Seal the joint between a robot housing and its rear cap against card dust.

- Both rims are 200 outside. The housing's is 188 inside, the cap's 194. They meet in a plane tilted 7° from square to the housing's axis.
- The cap stands on four round pads, 7.5 across, which hold the rims exactly 1 mm apart. An M4 screw runs through each, into a boss 10.4 wide that reaches in from the housing's rim and carries the pad.
- Pad centres in the joint's plane, from the axis, with x up the slope: (79.4, ±45.5) and (-45.8, ±78.8).
- The cap is plastic and must not be bowed by the seal.
- Caps come off for service, so the seal has to recover and be easy to lay in.
- It shouldn't show from outside.
- Two per robot, 400 a year.

A plastic cap on four screws can't squeeze a hard gasket, so I choose soft closed-cell foam, die cut from sheet. At 1.5 mm free in a 1 mm gap it is pressed by a third. That closes the joint with little force and lets it spring back after service.

The ring is 199 mm outside, half a millimetre inside the rim at the narrowest, and 188 mm inside. Between the pads the cap's thinner rim presses only the outer 2 mm or so; the rest lies on the housing's rim and stiffens the ring for laying in.

The cap's pads must bear on metal, not on foam, or the gap would depend on how hard someone tightens the screws. So each pad passes through an 8.1 mm hole. These holes break through the ring's inner edge. I add a 12.5 mm round eye at each, which keeps 2.2 mm of foam round the pad. The eyes also hook over the pads and hold the gasket in place while the cap goes on.

The part in FreeCAD (millimetres):

```python
"""Large cap gasket. Lies in the joining face"""

import math
import FreeCAD as App
import Part
from FreeCAD import Vector

CLEAR = {3: 3.4, 4: 4.5, 5: 5.5, 6: 6.6, 8: 9, 10: 11, 16: 17.5}

# J1 and J2
barrel = 200
slant = 7
bore = 188
cap_bolts_circle = 182
cap_bolts_angles = (30, 120, 240, 330)
cap_bolts_size = 4

CAP_GAP = 1
FOAM_FREE = 1.5  # a foam seal's thickness, times the gap that it fills


def cap_seats():
    """The cap screws' places in the joining face, which rises toward +x."""
    seats = []
    for angle in cap_bolts_angles:
        a = math.radians(angle)
        x = cap_bolts_circle / 2 * math.cos(a) / math.cos(math.radians(slant))
        y = cap_bolts_circle / 2 * math.sin(a)
        seats.append(Vector(x, y, 0))
    return seats


def cap_foot():
    """The pad under each cap screw, which bears on the housing through the gasket"""
    return CLEAR[cap_bolts_size] + 3


seats = cap_seats()
thickness = FOAM_FREE * CAP_GAP

gasket = Part.makeCylinder(barrel / 2 - 0.5, thickness)
gasket = gasket.cut(Part.makeCylinder(bore / 2, thickness))
gasket = gasket.multiFuse([Part.makeCylinder(cap_foot() / 2 + 2.5, thickness, p) for p in seats])
gasket = gasket.removeSplitter()
for p in seats:
    gasket = gasket.cut(Part.makeCylinder(cap_foot() / 2 + 0.3, thickness, p))

result = gasket.removeSplitter()
Part.show(result)
```
